- The top member of one side of a welded robot-track frame. It carries a guide rail.
- Datum: the frame's outer side face, and the plane under the rail pads.
- Below: a 4 mm web, flush with the side face, whose 60 mm flange lies 80 mm under the pad plane.
- On top: rail pads 45 mm wide, centred 73 mm inboard. The rail's centre is 70 mm inboard.
- Five position switches on the pad plane, 32 mm inboard, at -2,435, -2,155, -1,900, +2,275 and +2,555 mm from mid-length. Each has two M4 screws, 14 mm either side.
- End plates 5,984 mm apart are welded over both ends; the frame is then stress relieved.
- Inboard, a cable chain passes 144 mm from the side face.
- Load: two guide blocks 650 mm apart, with up to 4.5 kN on one.
- 120 a year.

The rail runs almost 70 mm inboard of the web, so every block twists this member as well as pressing on it. An open section would roll over. A closed tube takes the twist of 4.5 kN × 68 mm = 306 N m with about 4 MPa of shear.

I choose S355 rectangular tube, 120 × 80 × 5, sawn to 5,984 mm. Its 80 mm height fills the space between web and pads, and its 120 mm width stays 24 mm clear of the chain.

The 5 mm wall gives an M4 thread seven turns, so the switches screw straight into ten tapped holes. Those holes also let the tube breathe once the end plates close it, so no air is trapped during welding and stress relief.

CAD program (FreeCAD, mm):

```python
"""Front chord. The origin is the tube's centre: the outer side face is at y = 60 and the plane under the rail pads at z = 40.
Seen from outside the frame, x runs to the left, so the brief's switch positions change sign here."""

import FreeCAD as App
import Part
from FreeCAD import Vector

BOTH = (-1, 1)


def pair(half, middle=0):
    return (middle - half, middle + half)


LENGTH, END_T = 6000, 8
BEAM_L = LENGTH - 2 * END_T
BEAM_Y = 320
CHORD_W, CHORD_H, CHORD_T, CHORD_R = 120, 80, 5, 10
CHORD_Y = BEAM_Y - CHORD_W / 2
BUFFER_X = 2790
BLOCK_X = 325
CARRIAGE_L = 890
HALF_STROKE = BUFFER_X - CARRIAGE_L / 2
RISER_L = 190
SADDLE_GAP_X = BLOCK_X - RISER_L / 2
FLAG_Y = -288
FLAG_L = 340
HOME_X, OVERTRAVEL, SLOW_DOWN = -1900, 20, 300  # the last two: the way left to the buffers when the flag reaches a switch
SWITCH_X = sorted([HOME_X, *[edge + s * (HALF_STROKE - left) for s, edge in zip(BOTH, (SADDLE_GAP_X - FLAG_L, SADDLE_GAP_X))
    for left in (OVERTRAVEL, SLOW_DOWN)]])
SWITCH_HOLES = pair(14)
SWITCH_THREAD_D = 4
CHORD_SWITCH_HOLES = [Vector(u - x, -FLAG_Y - CHORD_Y, CHORD_H / 2) for x in SWITCH_X for u in SWITCH_HOLES]


def drill(part, points, d, depth):
    """Cuts like holes down into the part, with their mouths at points."""
    return part.cut([Part.makeCylinder(d / 2, depth, point, Vector(0, 0, -1)) for point in points])


def rounded_bar(width, height, radius):
    """A bar along x, centred on the origin, with its long edges rounded."""
    bar = Part.makeBox(BEAM_L, width, height, Vector(-BEAM_L / 2, -width / 2, -height / 2))
    long_edges = [e for e in bar.Edges if abs(e.CenterOfMass.x) < 1e-6 and e.BoundBox.XLength > BEAM_L / 2]
    return bar.makeFillet(radius, long_edges)


def beam_chord(holes):
    outside = rounded_bar(CHORD_W, CHORD_H, CHORD_R)
    inside = rounded_bar(CHORD_W - 2 * CHORD_T, CHORD_H - 2 * CHORD_T, CHORD_R - CHORD_T)
    return drill(outside.cut(inside), holes, SWITCH_THREAD_D, CHORD_T)


result = beam_chord(CHORD_SWITCH_HOLES)
Part.show(result)
```
